- Closes the rear of a robot's roll drive, holds its motor square to the roll axis and keeps the gears' grease in.
- Datum: the joint plane with the reducer, on the roll axis; distances run rearward.
- Reducer flange: 160 across, 110 spigot 3 high. Seven M6 clearance holes on a 145 circle at 45° steps; the place on the motor's side is missing.
- Motor: axis at 42, crossing the roll axis; mounting face 56 to the side. It is 60 square, with a 50 pilot and four M4 on a 70 circle.
- Bevel pinion on the motor shaft: 48 across. Bevel wheel on the roll axis: 78 across, from 5 to 25.
- A turning tube, 54 across, runs through to 79 and is sealed there by a 54 × 68 × 7 lip seal.
- Peak motor torque 3.4 N m; IP54.
- The joint face and the motor face are closed with liquid gasket.
- Light weight matters, since the elbow carries it. 400 a year.

The loads are small: 3.4 N m on a pinion of 22.5 mm pitch radius is about 150 N. What matters is position, because the bevel gears run well only if the two axes cross squarely. One casting therefore carries the reducer's pilot, the motor's pilot and the seal seat, all bored to H7.

A356 is a light metal, and sand casting over one core suits a round hollow piece at this volume. The body measures 104–108 mm outside, which leaves a wall of 8 mm, and the piece weighs about 0.9 kg. A wall of 17 mm would be far more than 150 N needs, and would add about 0.4 kg. An 8 mm fillet at the flange keeps the wall where the room widens to 104 mm, the motor has a pad to stand on, and the grease ports get their depth from ribs that run to the flange. The room inside narrows from 105 to 88 mm, so the wheel turns freely.

The motor's pilot bore goes right through at 50 mm. The 48 mm pinion passes it, so motor and pinion can be fitted or changed as one unit. The M4 threads beside it stay blind, so no grease creeps out along them.

The flange is 12 mm thick, spot-faced to 10 mm under the screws. Two plugged M6 ports let grease in and out, and the outside is painted.

CAD program (CadQuery, mm):

```python
"""Roll gear case.

X runs forward along the roll axis. The joint plane, the brief's datum, is at x = 132, so a distance rearward of it counts toward -X. The motor is on the -Y side.
"""

import math
import cadquery as cq

STOCK = 3  # left on cast faces that are machined
DRILL_POINT = 140
PITCH = {4: 0.7, 6: 1}
CENTRE = ((0, 0),)


def polar(r, angle):
    return r * math.cos(math.radians(angle)), r * math.sin(math.radians(angle))


def bolt_circle(d, count, start=0):
    return [polar(d / 2, start + 360 * k / count) for k in range(count)]


def pad(u0, u1, v0, v1, start, end, r=5, draft=1.1, edge=2):
    """A rounded rectangle in y and z extruded from start back to end, narrowing by its draft, with the far edge rounded."""
    width, height, length = u1 - u0, v1 - v0, start - end
    by = length * math.tan(math.radians(draft))
    near = cq.Sketch().rect(width, height).vertices().fillet(r)
    far = cq.Sketch().rect(width - 2 * by, height - 2 * by).vertices().fillet(r - by)
    return (
        cq.Workplane("YZ", origin=(start, (u0 + u1) / 2, (v0 + v1) / 2))
        .placeSketch(near, far.moved(cq.Location(cq.Vector(0, 0, -length))))
        .loft(ruled=True)
        .faces("<X")
        .edges()
        .fillet(edge)
    )


def turned(profile):
    """A profile (diameter, level), or (diameter, level, corner radius), revolved about the X axis."""
    points = [(p[1], p[0] / 2) for p in profile]
    sketch = cq.Sketch().polygon(points + points[:1])
    for point, p in zip(points, profile):
        if len(p) > 2:
            sketch = sketch.reset().vertices(cq.NearestToPointSelector((*point, 0))).fillet(p[2])
    return cq.Workplane("XY").placeSketch(sketch.reset()).revolve(360, (0, 0, 0), (1, 0, 0))


def bored(mouth, profile, at=CENTRE):
    """A profile (diameter, depth) revolved and sunk below the mouth's plane at each point."""
    points = [(d / 2, -z) for d, z in profile]
    tool = cq.Workplane("XZ").polyline(points).close().revolve(360, (0, 0, 0), (0, 1, 0)).val()
    return mouth.pushPoints(at).eachpoint(lambda loc: tool.moved(loc), True)


def tapped(mouth, d, depth, through, at=CENTRE):
    """Holes tapped to that depth; through is the depth of the drill under the tap."""
    core = round(d - PITCH[d], 1)
    point = core / 2 / math.tan(math.radians(DRILL_POINT / 2))
    return bored(mouth, [(0, 0), (d, 0), (d, depth), (core, depth), (core, through), (0, through + point)], at)


MOTOR_PILOT = 50
MOTOR_SCREW_CIRCLE = 70
WRIST_PLUG = 6

BARREL = 160
BARREL_REAR = 140
ROLL_REDUCER_FLANGE = 8
ROLL_REDUCER_PILOT = 110
SEAL_BORE, SEAL_OUTSIDE, SEAL_WIDTH = 54, 68, 7
GEAR_CASE_REAR, GEAR_CASE_FACE, GEAR_CASE_FLANGE = 53, BARREL_REAR - ROLL_REDUCER_FLANGE, 122
ROLL_MOTOR_AT, ROLL_MOTOR_FACE = 90, -56
GEAR_CASE_CIRCLE = bolt_circle(145, 8, 180)[1:]
GEAR_CASE_HOLES = [polar(72.5, a) for a in (22.5, 112.5, 247.5)]  # clamping holes


def gear_case_skin():
    face = GEAR_CASE_FACE + STOCK
    skin = turned([
        (0, face), (BARREL, face), (BARREL - 1, GEAR_CASE_FLANGE - 2, 2), (108, GEAR_CASE_FLANGE - 2, 8),
        (104, GEAR_CASE_REAR + 1, 5),  # a wall of 8 round the room
        (92, GEAR_CASE_REAR + 1), (88, GEAR_CASE_REAR - STOCK), (0, GEAR_CASE_REAR - STOCK),
    ])
    return (
        skin.union(pad(ROLL_MOTOR_FACE - 5, -20, -34, 34, face, GEAR_CASE_REAR + 3))
        # ribs for the grease inlet and outlet
        .union(pad(40, 63, -8, 8, face, 98))
        .union(pad(-8, 8, 40, 62.5, face, 68))
    )


def gear_case_room():
    return turned([
        (0, 150), (105, 150), (104, GEAR_CASE_FACE - 7, 2), (92, GEAR_CASE_FACE - 10, 3),
        (88, GEAR_CASE_REAR + 10, 4), (0, GEAR_CASE_REAR + 10),
    ])


case = gear_case_skin().cut(gear_case_room())

# joint face and reducer pilot
case = case.cut(turned([
    (0, GEAR_CASE_FACE + STOCK), (BARREL + 8, GEAR_CASE_FACE + STOCK), (BARREL + 8, GEAR_CASE_FACE),
    (ROLL_REDUCER_PILOT + 1, GEAR_CASE_FACE), (ROLL_REDUCER_PILOT, GEAR_CASE_FACE - 0.5),
    (ROLL_REDUCER_PILOT, GEAR_CASE_FACE - 4), (0, GEAR_CASE_FACE - 4),
]))

# rear face, seal seat and passage
case = case.cut(turned([
    (0, GEAR_CASE_REAR - STOCK), (112, GEAR_CASE_REAR - STOCK), (112, GEAR_CASE_REAR),
    (SEAL_OUTSIDE + 1, GEAR_CASE_REAR), (SEAL_OUTSIDE, GEAR_CASE_REAR + 0.5),
    (SEAL_OUTSIDE, GEAR_CASE_REAR + SEAL_WIDTH), (SEAL_BORE + 3, GEAR_CASE_REAR + SEAL_WIDTH),
    (SEAL_BORE + 3, GEAR_CASE_REAR + 13), (0, GEAR_CASE_REAR + 13),
]))

# screws, clamping holes and screw seats
case = case.cut(
    cq.Workplane("YZ", origin=(GEAR_CASE_FACE, 0, 0))
    .pushPoints(GEAR_CASE_CIRCLE + GEAR_CASE_HOLES)
    .circle(6.6 / 2)
    .extrude(-14)
)
case = case.cut(
    cq.Workplane("YZ", origin=(GEAR_CASE_FLANGE - 4, 0, 0))
    .pushPoints(GEAR_CASE_CIRCLE)
    .circle(13 / 2)
    .extrude(4)
)

# motor face
case = case.cut(
    cq.Workplane("XZ", origin=((40 + ROLL_MOTOR_AT + 30.5) / 2, ROLL_MOTOR_FACE, 0))
    .rect(ROLL_MOTOR_AT + 30.5 - 40, 84)
    .extrude(BARREL / 2 + ROLL_MOTOR_FACE)
    .edges("|Y")
    .fillet(6)
)

# motor pilot and motor screws
motor_seat = cq.Workplane("XZ", origin=(ROLL_MOTOR_AT, ROLL_MOTOR_FACE, 0))
case = case.cut(bored(motor_seat, [(0, 0), (MOTOR_PILOT + 1, 0), (MOTOR_PILOT, 0.5), (MOTOR_PILOT, 20), (0, 20)]))
case = case.cut(tapped(motor_seat, 4, 11, 11 + 3 * PITCH[4], bolt_circle(MOTOR_SCREW_CIRCLE, 4, 45)))

# grease inlet and grease outlet
case = case.cut(tapped(cq.Workplane("ZX", origin=(106, 62.7, 0)), WRIST_PLUG, 9, 19))
case = case.cut(tapped(cq.Workplane("XY", origin=(76, 0, 61.5)), WRIST_PLUG, 9, 19))

result = case
```
